A removable cover on a crop sprayer's deck keeps dew and pesticide off the circuit boards below, and needs a seal under its rim. Measure from the middle of the cover's rear edge, y forward. The rim is 78 mm to each side up to y 176, then tapers to 46 mm at y 272, with corner radii of 26, 60 and 30 mm. The deck opening starts at y 7, is 63 mm to each side up to y 171, and tapers to 40 mm at y 246, with corner radii of 5, 20 and 8 mm. Five feet of 7.5 mm diameter under the cover, at (±71, 30), (±71, 146) and (0, 262), hold it 2.1 mm off the deck when its screws are tight. The cover is a hollow shell: only its 2 mm thick wall, along the outline, and a 12 mm boss round each foot press on the seal. The cover comes off for service. We need 20,000 seals a year.

The seal has to fill a 2.1 mm gap evenly and spring back each time the cover is lifted. I choose closed-cell foam, which doesn't soak up liquid and closes under light screws. At 3 mm thick it is squeezed by 0.9 mm, or 30%. The cover's feet set that squeeze, so overtightening can't crush it.

A narrow strip would be fiddly to lay round the hatch. I make one flat frame that fills the whole land between the cover's outline and the opening. Apart from the holes for the feet, it is narrowest at the rear corners, at just under 6 mm, and about 15 mm wide along the sides. Only its outer 2 mm, under the cover's wall, and a ring round each foot are squeezed and seal. The rest keeps the frame in one piece that is easy to lay.

Five 7.5 mm holes let the feet through to the deck and also locate the frame while the cover goes on. Everything is a flat outline of one thickness, so it is cut from sheet in one go.

CAD program (build123d, mm):

```python
"""Nose gasket. Here y = 0 lies 104 mm behind the cover's rear edge, and z = 0 is the deck."""

import math
from build123d import *

DRAFT = 1.0
NOSE_HATCH = [(63, 111, 5), (63, 275, 20), (40, 350, 8)]
NOSE_COVER = [(78, 104, 26), (78, 280, 60), (46, 376, 30)]
NOSE_SCREWS = [(x, y) for x in (-71, 71) for y in (134, 250)] + [(0, 366)]
HATCH_FOAM = 3
HATCH_FOOT = 7.5
UP, DOWN = Vector(0, 0, 1), Vector(0, 0, -1)
FOOTED = (Align.CENTER, Align.CENTER, Align.MIN)
CUT = Mode.SUBTRACT


def lean(height, angle=DRAFT):
    return abs(height) * math.tan(math.radians(angle))


def at(points, z):
    return [(x, y, z) for x, y in points]


def both_sides(right):
    return right + [(-x, *rest) for x, *rest in reversed(right) if x]


def outline(corners, inset=0, on=Plane.XY):
    """A face from corners (x, y, radius), anticlockwise, drawn in by inset."""
    points, turns = [Vector(c[0], c[1]) for c in corners], []
    for k, (p, c) in enumerate(zip(points, corners)):
        a, b = (p - points[k - 1]).normalized(), (points[(k + 1) % len(points)] - p).normalized()
        bend = math.atan2(a.cross(b).Z, a.dot(b))
        inward, half = UP.cross(a + b).normalized(), abs(bend) / 2
        p = p + inward * (inset / math.cos(half))
        r = max(c[2] - math.copysign(1, bend) * inset, 0.5) if len(c) > 2 and c[2] else 0
        turns.append((p - a * r * math.tan(half), p + inward * math.copysign(r / math.cos(half) - r, bend), p + b * r * math.tan(half), r))
    edges = []
    for turn, following in zip(turns, turns[1:] + turns[:1]):
        edges += [Edge.make_three_point_arc(*turn[:3])] if turn[3] else []
        edges.append(Edge.make_line(turn[2], following[0]))
    return on * Face(Wire(edges))


def slab(corners, start, end, on=Plane.XY, mode=Mode.ADD):
    return extrude(outline(corners, on=on.offset(start)), end - start, dir=on.z_dir, mode=mode)


def pegs(places, d, length, way=UP, draft=0.0, mode=Mode.ADD):
    """Bosses that start with diameter d and narrow by the draft."""
    with Locations(*[Plane(p, z_dir=way) for p in places]):
        if draft:
            return Cone(d / 2, d / 2 - lean(length, draft), length, align=FOOTED, mode=mode)
        return Cylinder(d / 2, length, align=FOOTED, mode=mode)


def holes(places, d, depth, way=DOWN, draft=0.0):
    pegs(places, d, depth, way, draft, CUT)


def plate(corners, thickness, punched=(), openings=()):
    with BuildPart() as piece:
        slab(corners, 0, thickness)
        for opening in openings:
            slab(opening, 0, thickness, mode=CUT)
        for places, size in punched:
            holes(at(places, thickness), size, thickness)
    return piece.part


NOSE_GASKET = (both_sides(NOSE_COVER), HATCH_FOAM, [(NOSE_SCREWS, HATCH_FOOT)], [both_sides(NOSE_HATCH)])

result = plate(*NOSE_GASKET)
```
